Please design the short connection between a vacuum jar's lid and the hand valve that lets air in. One per machine, 25 a year.

The lid is 304, 10 thick, and can be drilled to suit; nothing may stand out below it. The valve has a compression inlet for 8 mm tube, which grips the last 11 of it, and a 6 mm way through. Once seated, the valve's round body reaches 11 below the tube's end, and must stay clear of the lid.

The joint to the lid has to hold 5e-8 mbar for good. Someone may shove the valve's lever sideways with 30 N, 100 above the lid and 42 to one side of the tube.

A permanent high-vacuum joint to a 304 lid means a weld, so this is a piece of 304 tube, sawn to length. The compression inlet sets the outside at 8.

The bore is 6, equal to the valve's own way, so the stub doesn't throttle the air. That leaves a 1 mm wall. A shove of 30 N at 100 bends it with 3 N m where it leaves the lid; the tube's section modulus is 34 mm³, so the stress is about 87 MPa. The offset of 42 adds 18 MPa of shear, and both together stay well under the steel's yield.

The length is 24: 10 through the lid, flush below, and 14 above. Of those 14 the valve grips 11. The other 3 leave room for the weld and keep the valve's body 3 off the lid.

The part in CadQuery (millimetres):

```python
"""Bleed stub."""

import cadquery as cq

LID_T = 10

BLEED_BORE = 6
BLEED_STUB_D = 8
BLEED_STUB_H = 14
length = LID_T + BLEED_STUB_H

result = (
    cq.Workplane("XY")
    .circle(BLEED_STUB_D / 2)
    .circle(BLEED_BORE / 2)
    .extrude(length)
)
```
